Design the inner half of a toy robot's left thigh, on which the leg swings by ±10°. Datum: the hip axis in the leg's middle plane.

- **Pelvis:** side face 14 mm inward, with a greased 16.2 mm bearing from there to 17.2 mm.
- **Hip crank:** 3 mm thick, starts 17.5 mm inward. It has four 3.5 mm holes on a 6 mm radius, 28° above and below the horizontal, and a screw hole 4.7 mm below the axis. A 3 mm notch, from 3.2 mm above the axis up to the rim, lets the motor's lead through. It passes on up to 2.6 N·m.
- **Pins:** a 3 mm hip pin on the axis. A 3 mm rod, fixed to the pelvis 11 mm ahead, crosses the thigh and carries a link 7 mm thick. The leg must stop against this rod.
- **Motor lead:** its plug, 4.2 × 3.2 mm, must pass into the pelvis.
- **Shin:** pad faces 11.5 mm inward, 50 mm below and 0.5 mm behind the hip, with a 7.95 mm hole for the knee screw's tube and a 3.7 mm keyhole 10 mm ahead of the knee screw and 2.5 mm above it. The knee doesn't bend.
- **Outer half:** screw bosses at the knee, and 12 mm below and 1 mm ahead of the hip.
- 200,000 a year.

The hip has to be a bearing, a lever's root and a cable duct at once. I mould the half in ABS with a hollow journal, 16 mm across with a wall of about 1.5 mm, in one piece with the thigh.

Four 3.4 mm pegs on the journal's end carry the crank. At 2.6 N·m each takes 2,600 / (4 × 6) = 108 N, about 12 MPa in shear and 36 MPa in bending. That is close to what ABS bears, so the crank's screw also clamps it down. The end wall also has a 4.7 × 3.6 mm window for the motor's plug and a long boss that holds the hip pin.

A curved slot 11 mm ahead lets the fixed rod through and ends the swing at 10° each way, so the stop needs no extra piece. Below it a forked rib keeps the link's eye in line until the rod is pushed in.

At the knee a pad clamps the shin, and a 3.6 mm peg in its keyhole stops it from turning. Both closing screws sit in wells on this less visible side.

CAD program (build123d, mm):

```python
"""Left inner thigh. X points backward, Y up and Z outward from the leg's middle plane. The origin is at floor height; the hip axis lies at X = -3, Y = 133."""

import math
import operator
from bisect import bisect
from functools import cache, reduce
from itertools import accumulate
from build123d import *

def tan(degrees):
    return math.tan(math.radians(degrees))


def polar(radius, degrees, about=(0, 0)):
    return about[0] + radius * math.cos(math.radians(degrees)), about[1] + radius * math.sin(math.radians(degrees))


WALL = 1.7
LEG_X, PIVOT_Y = 31.5, -3
HIP_H = 133
KNEE_H = 83
HIP = (PIVOT_Y, HIP_H)
KNEE = (PIVOT_Y + 0.5, KNEE_H)
STRIDE = 10
THIGH = [(68, -24, 9, 16, 15.8, 5, 5), (77, -26.5, 10, 16.3, 15.3, 4.8, 4.2), (85, -30, 9.5, 17, 14.5, 4.6, 3.3), (100, -30.5, 8, 18, 13.8, 4.5, 2.4), (110, -29.8, 8, 18, 13.8, 4.5, 2.2),
         (116, -28.8, 8.3, 16.3, 13.8, 4.7, 2.2), (123, -27, 8.8, 13.6, 13.8, 5, 2.2), (129, -24.5, 9, 13.2, 13.6, 5.3, 2.2), (143.7, -22.3, 9, 13.2, 13.2, 5.5, 2.3)]
THIGH_HEM = [(-40, 60), (20, 60), (20, 78), (7, 74.5, 3), (-4, 71, 8), (-17, 69, 8), (-24, 78, 4), (-40, 80.5)]
PILOT_D = 1.8
CLEAR_D = 2.5
SMALL_PILOT_D = 1.55
BOSS_D = 4.8
TUBE_D = 7.6
WELL_D = 5
SOCKET, SEAT, LEAD_IN = 0.8, 1.4, 0.3
PIN_D = 3
PEG_D = 2.4
RUN = 0.2
PIN_PLAY = 0.1  # of the pins that hold the robot upright
LINE_W, WIDE_LINE_W, LINE_DEEP, RELIEF = 0.6, 0.9, 0.25, 0.5
THIGH_SCREWS = [(KNEE, 13), ((-4, 121), 11)]
LINK_AHEAD = 11
LINK_W = 6.4
LINK_T = 7
LINK_TOP = (PIVOT_Y - LINK_AHEAD, HIP_H)
PIVOT_PIN_L = 50
LINK_CHEEK, LINK_GUIDE_H = LINK_T / 2 + RUN, 124
KNEE_KEY, KNEE_KEY_D, KNEE_PAD_Z = (-12.5, 85.5), 3.6, 11.5
JOURNAL_D, JOURNAL_RING, PLUG_WAY = 16, 4.7, (-2.35, 2.35, 2.8, 6.4)  # the motor's plug passes through the journal's end
CRANK_X = 11
CRANK_T = 3
CRANK_PEG_R, CRANK_PEG_D, CRANK_PEG_ANGLES = 6, 3.4, (28, 152, 208, 332)
JOURNAL_Z = CRANK_X + CRANK_T - LEG_X
KNEE_DISC_D, KNEE_DISC_Z = 18, {1: 16.3, -1: 18.8}
THIGH_SHIELD = [(-38, 85.5), (-24, 83.5, 2), (-24, 112, 20), (-20, 131, 2), (-38, 131)]
THIGH_LINE = [(-24, 86), (-24, 109), (-23.4, 115), (-20.5, 129)]
THIGH_LIP = [(-38, 66), (-6, 66), (-15, 74, 4), (-23, 82, 4), (-38, 84)]
PANEL_SCREW = (-12.5, HIP_H)
PANEL_PEG = (-14, 116)
PANEL_SEAT_Z = 9.8


def section(y, x0, x1, depth, fullness, lean, tilt, skew, sink):
    """Half an outline across a limb: it leans in from the parting for draft, and starts `sink` beyond it."""
    side, half, high = math.copysign(1, depth), (x1 - x0) / 2, abs(depth)
    quarter = [(math.cos(t) ** (2 / fullness), math.sin(t) ** (2 / fullness)) for t in (k * math.pi / 10 for k in range(1, 5))]
    quarter = [(1, 0), (1, quarter[0][1] * 0.45), *quarter]
    crown = (2 + quarter[-1][1]) / 3
    lean = min(lean * high / half, 0.5)
    spots = [(u * (1 - lean * v), v / crown) for u, v in [*quarter, (0, 1), *((-u, v) for u, v in quarter[::-1])]]
    poles = [Vector(x0 + half * (1 + u + skew * (1 - u * u)), y + tilt * z, side * z) for u, v in spots for z in [v * (high + sink) - sink]]
    curve = Edge.make_bspline(poles, [0, 0, 0, *range(11), 10, 10, 10], 3)
    return Wire([curve, Edge.make_line(poles[-1], poles[0])])


def rounded(row, depth, how):
    """Rows that close an end over `depth`: as a "barrel" about Z, as a "hip" that is a dome on its +Z side, or "flat" with an edge of that radius."""
    y, x0, x1, low, high, *fullness = row
    middle, rows = (x0 + x1) / 2, []
    for f in (0.2, 0.4, 0.6, 0.8, 0.93, 1):
        barrel = 1 - (1 - f) ** 3 * 0.8
        across, below, above = {"barrel": (f, barrel, barrel), "hip": (f, barrel, f), "flat": (1, 1, 1)}[how]
        edge = abs(depth) * (1 - f) * (how == "flat")
        rows.append((y + depth * (1 - math.sqrt(1 - f * f)), middle + (x0 - middle) * across + edge, middle + (x1 - middle) * across - edge, low * below - edge, high * above - edge, *fullness))
    return rows


def even(rows, count):
    """Rows at even steps, on curves that pass through the given ones and never overshoot them."""
    steps = [math.hypot(b[0] - a[0], max(abs(v - u) for u, v in zip(a[1:5], b[1:5]))) for a, b in zip(rows, rows[1:])]
    rates = [[(v - u) / h for u, v in zip(a, b)] for a, b, h in zip(rows, rows[1:], steps)]
    slopes = [rates[0], *([2 * p * q / (p + q) if p * q > 0 else 0 for p, q in zip(a, b)] for a, b in zip(rates, rates[1:])), rates[-1]]
    run, out = [0, *accumulate(steps)], []
    for i in range(count):
        k = min(bisect(run, s := i * run[-1] / (count - 1)), len(steps)) - 1
        t, h = (s - run[k]) / steps[k], steps[k]
        out.append([(1 + 2 * t) * (1 - t) ** 2 * a + t * (1 - t) ** 2 * h * p + t * t * (3 - 2 * t) * b + t * t * (t - 1) * h * q
                    for a, b, p, q in zip(rows[k], rows[k + 1], slopes[k], slopes[k + 1])])
    return out


def limb(rows, side, wall=0.0, start=None, end=None, skew=0.0, count=20):
    """One half of a smooth body, lofted along Y. With a wall it is the room inside, which runs past the parting and past an open end."""
    def slope(rows, k, i):
        a, b = rows[max(k - 1, 0)], rows[min(k + 1, len(rows) - 1)]
        return (b[i] - a[i]) / (b[0] - a[0])

    rows = [(r[0], *(r[i] + wall * math.hypot(1, slope(rows, k, i)) * (1 if i == 1 else -1) for i in range(1, 5)), *r[5:]) for k, r in enumerate(rows)]
    for way, how in ((1, start), (-1, end)):
        first, *rest = rows[::way]
        first = (first[0] + way * (wall if how else -bool(wall)), *first[1:])
        rows = ((rounded(first, way * max(how[0] - wall, 1), how[1]) if how else [first]) + rest)[::way]
    rows, outlines = even(rows, count), []
    for k, (y, x0, x1, low, high, full_low, full_high) in enumerate(rows):
        steep = min(math.hypot(1, max(abs(slope(rows, k, 1)), abs(slope(rows, k, 2)))), 5)
        tilt = tan(1) * (1 - 2 * (y - rows[0][0]) / (rows[-1][0] - rows[0][0]))
        depth, fullness = (high, full_high) if side > 0 else (-low, full_low)
        outlines.append(section(y, x0, x1, depth, fullness, tan(1.6) * steep, tilt, skew, 0.3 + abs(wall) * 0.4))
    return Solid.make_loft(outlines)


def post(at, d, z0, z1, draft=0.6):
    """A round post or hole along Z, `d` across at z0; the draft narrows it toward z1."""
    plane, length = Plane((*at, z0), x_dir=(1, 0, 0), z_dir=(0, 0, z1 - z0)), abs(z1 - z0)
    return Solid.make_cone(d / 2, d / 2 - length * tan(draft), length, plane) if draft else Solid.make_cylinder(d / 2, length, plane)


def bore(at, d, mouth, end):
    """A deep hole for a pin, `d` across at its far end and wider toward its mouth."""
    return post(at, d, end, mouth, -0.55)


def outline(corners, z=0.0, inset=0.0):
    """A closed line through corners (x, y) or (x, y, radius), moved inward by `inset`."""
    points = [Vector(c[0], c[1], z) for c in corners]
    turn = math.copysign(1, sum(p.cross(q).Z for p, q in zip(points, points[1:] + points[:1])))
    stops = []
    for k, corner in enumerate(corners):
        before, after = (points[k] - points[k - 1]).normalized(), (points[(k + 1) % len(points)] - points[k]).normalized()
        point = points[k] + Vector(0, 0, turn).cross(before + after) * (inset / (1 + before.dot(after)))
        if len(corner) == 2:
            stops.append([point])
            continue
        half_turn = math.acos(before.dot(after)) / 2
        radius = max(corner[2] - inset * turn * math.copysign(1, before.cross(after).Z), 0.1)
        back = radius * math.tan(half_turn)
        stops.append([point - before * back, point + (after - before).normalized() * (radius / math.cos(half_turn) - radius), point + after * back])
    edges = []
    for here, following in zip(stops, stops[1:] + stops[:1]):
        edges += [Edge.make_three_point_arc(*here)] if len(here) == 3 else []
        edges.append(Edge.make_line(here[-1], following[0]))
    return Wire(edges)


def prism(corners, z0, z1, draft=0.6, inset=0.0):
    """A rib, pad or pocket along Z with that outline at z0; the draft narrows it toward z1."""
    if not draft:
        return Solid.extrude(Face(outline(corners, z0, inset)), (0, 0, z1 - z0))
    return Solid.make_loft([outline(corners, z0, inset), outline(corners, z1, inset + abs(z1 - z0) * tan(draft))], ruled=True)


def oblong(x0, x1, y0, y1, *radius):
    return [(x0, y0, *radius), (x1, y0, *radius), (x1, y1, *radius), (x0, y1, *radius)]


def turned(profile, at=(0, 0, 0), axis=(0, 0, 1)):
    """A body of revolution from corners (radius, along) or (radius, along, edge radius)."""
    plane = Plane(at, x_dir=(1, 0, 0) if axis[2] else (0, 0, 1), z_dir=axis)
    return Solid.revolve(Plane.XZ * Face(outline(profile)), 360, Axis.Z).moved(Location(plane))


def stripe(points, width):
    """The corners of a narrow band along a line of points."""
    ways = [(Vector(b) - Vector(a)).normalized() for a, b in zip(points, points[1:])]
    offsets = [Vector(0, 0, 1).cross(a + b) * (width / 2 / (1 + a.dot(b))) for a, b in zip(ways[:1] + ways, ways + ways[-1:])]
    return [(x + o.X * way, y + o.Y * way) for way in (1, -1) for (x, y), o in list(zip(points, offsets))[::way]]


def arc_slot(about, radius, middle, pin_d, z, z0, z1):
    """The slot in which a pin ends the stride each way, where it lies at z; it widens from z0 toward z1."""
    swing = STRIDE - math.degrees(RUN / radius)
    arcs = {end: Wire([Edge.make_circle(radius, Plane((*about, end)), middle - swing, middle + swing)]) for end in (z0, z1)}
    return Solid.make_loft([arc.offset_2d(pin_d / 2 + RUN + (end - z) * math.copysign(tan(1), z1 - z0)) for end, arc in arcs.items()], ruled=True)


def half_space(side):
    return Solid.make_box(400, 600, 100, Plane((-200, -200, 0 if side > 0 else -100)))


def hollow(side, rooms):
    """Trims the piece that is being built at its parting, and takes its rooms out one by one."""
    for room in (half_space(-side), *rooms):
        add(room, mode=Mode.SUBTRACT)


def within(features, middles, side):
    """Bosses and ribs, cut off where they reach the middle of their shell's wall."""
    with BuildPart() as trimmed:
        add(features)
        add(reduce(operator.sub, middles, half_space(side)), mode=Mode.SUBTRACT)
    return trimmed.part


def raised(corners, skin, side, z0=0.0, inset=0.0, z1=35.0):
    """A relief panel: what lies inside both an outline and a skin that is a little larger than the shell."""
    with BuildPart() as panel:
        add(prism(corners, z0 * side, z1 * side, 1, inset))
        add(skin, mode=Mode.INTERSECT)
    return panel.part


def panel_lines(lines, floors, z0=3.0, side=1, width=LINE_W):
    """Shallow grooves along lines of points, down to a skin that is a little smaller than the shell."""
    with BuildPart() as grooves:
        add([prism(stripe(points, width), z0 * side, 40 * side, 0) for points in lines])
        for floor in floors:
            add(floor, mode=Mode.SUBTRACT)
    return grooves.solids()


def hem(corners, side):
    """What is cut off a half shell to give an open end its edge, with draft."""
    return prism(corners, 0, 35 * side, -1)


def boss(at, side, meet=0.0):
    return post(at, BOSS_D, meet - side * SOCKET, 35 * side, -0.6)


def led_in(at, d, mouth, end, draft=0.0):
    """A hole along Z with a lead-in chamfer at its mouth."""
    depth = abs(end - mouth)
    return turned([(0, 0), (d / 2 + LEAD_IN, 0), (d / 2, LEAD_IN), (d / 2 - depth * tan(draft), depth), (0, depth)], (*at, mouth), (0, 0, math.copysign(1, end - mouth)))


def pilot(at, side, depth, meet=0.0):
    return led_in(at, PILOT_D, meet - side * SOCKET, depth * side, 0.6)


def tube(at, side, meet=0.0, d=0.0):
    return post(at, d or TUBE_D, meet, 35 * side, -0.6)


def socket(at, side, meet=0.0):
    return led_in(at, BOSS_D + 0.15, meet, meet + side * SOCKET)


def well(at, side, meet=0.0):
    seat = SOCKET + SEAT
    return turned([(0, SOCKET), (CLEAR_D / 2, SOCKET), (CLEAR_D / 2, seat), (WELL_D / 2, seat), (WELL_D / 2 + 0.45, 40), (0, 40)], (*at, meet), (0, 0, side))


def small_pilot(at, mouth, end):
    return led_in(at, SMALL_PILOT_D + 0.05, mouth, end, 0.6)


@cache
def thigh(side, wall=0.0):
    return limb(THIGH, side, wall, end=(12, "hip"), skew=0 if side > 0 else -0.2, count=24)


def thigh_rooms(side, wall):
    journal = [post(HIP, JOURNAL_D - 1.7 * wall, -8, JOURNAL_Z + 0.85 * wall)] if side < 0 else []
    return [thigh(side, wall), post(KNEE, KNEE_DISC_D + 2 - 2 * wall, -side, side * (KNEE_DISC_Z[side] - 0.6 - wall), 3), *journal]


def thigh_pockets(side):
    """The link rod ends the stride in the inner half's slot."""
    if side > 0:
        return [hem(THIGH_HEM, side), post(PANEL_SCREW, TUBE_D + 0.1, PANEL_SEAT_Z, 20, -0.6), small_pilot(PANEL_SCREW, PANEL_SEAT_Z, LINK_CHEEK + 1), post(PANEL_PEG, PEG_D + 0.1, 8, 20, 0)]
    return [hem(THIGH_HEM, side), *(well(at, side) for at, _ in THIGH_SCREWS), arc_slot(HIP, LINK_AHEAD, 180, PIN_D, -10, -9, -20),
            bore(HIP, PIN_D + PIN_PLAY, -21, PIVOT_PIN_L / 2 + 0.2 - LEG_X), led_in(polar(JOURNAL_RING, 270, HIP), PILOT_D, JOURNAL_Z, JOURNAL_Z + 7, 0.6),
            Pos(*HIP) * prism(oblong(*PLUG_WAY, 0.5), JOURNAL_Z + 2, -21, -1)]


def link_guide():
    """A forked rib that holds the link's upper eye in line with the slot until the link rod is in."""
    x, half = LINK_TOP[0] + 0.1, LINK_W / 2 + RUN + 0.1
    return prism(oblong(-32, x + half + 1.8, LINK_GUIDE_H - 0.7, LINK_GUIDE_H + 0.7), 0, -20, -0.6).cut(prism(oblong(x - half, x + half, LINK_GUIDE_H - 2, LINK_GUIDE_H + 2), -LINK_CHEEK, 1, -10))


@cache
def thigh_half(side):
    """The outer half carries the silver panel; the inner one the hollow hip journal. Both clamp the shin at the knee."""
    face, rim = KNEE_DISC_Z[side], KNEE_DISC_D / 2
    with BuildPart() as half:
        add([thigh(side), raised(THIGH_SHIELD, thigh(side, -RELIEF), side), raised(THIGH_LIP, thigh(side, -RELIEF), side),
             turned([(0, 0), (rim + 1.1, 0), (rim + 0.8, face - 2.5), (rim - 0.2, face, 0.9), (rim - 2.2, face), (rim - 2.7, face - 0.6), (0, face - 0.6)], (*KNEE, 0), (0, 0, side))])
        if side < 0:
            add([post(HIP, JOURNAL_D + 2.8, -8, -13.7, 2), post(HIP, JOURNAL_D, -13.6, JOURNAL_Z, 1),
                 *(post(polar(CRANK_PEG_R, angle, HIP), CRANK_PEG_D, JOURNAL_Z, JOURNAL_Z - CRANK_T + 2 * RUN, 1) for angle in CRANK_PEG_ANGLES)])
        hollow(side, thigh_rooms(side, WALL))
        inside = [post(KNEE, 9.8, side * KNEE_PAD_Z, side * 20, -0.6), post(KNEE_KEY, KNEE_KEY_D + 1.6, side * KNEE_PAD_Z, side * 20, -0.6), post(KNEE_KEY, KNEE_KEY_D, side * 12, side * 9, 1),
                  *((boss if side > 0 else tube)(at, side) for at, _ in THIGH_SCREWS)]
        if side > 0:
            inside += [post(PANEL_SCREW, TUBE_D + 2.7, PANEL_SEAT_Z - SEAT, 20, -0.6), post(PANEL_SCREW, BOSS_D, LINK_CHEEK, PANEL_SEAT_Z, -0.6)]
        else:
            inside += [post(HIP, 5.2, -5, -20, -0.6), post(polar(JOURNAL_RING, 270, HIP), 4.6, JOURNAL_Z + 8.2, -20, -0.6), link_guide(),
                       prism(oblong(LINK_TOP[0] - 3.3, LINK_TOP[0] + 3.5, HIP_H - 5.4, HIP_H + 5.4, 2), -10, -20, -0.6)]
        add(within(inside, thigh_rooms(side, WALL / 2), side))
        add(panel_lines([THIGH_LINE], [thigh(side, LINE_DEEP)], 3, side, WIDE_LINE_W), mode=Mode.SUBTRACT)
        add([*thigh_pockets(side), *(pilot(at, side, depth) if side > 0 else socket(at, side) for at, depth in THIGH_SCREWS)], mode=Mode.SUBTRACT)
    return half.part


result = thigh_half(-1)
```
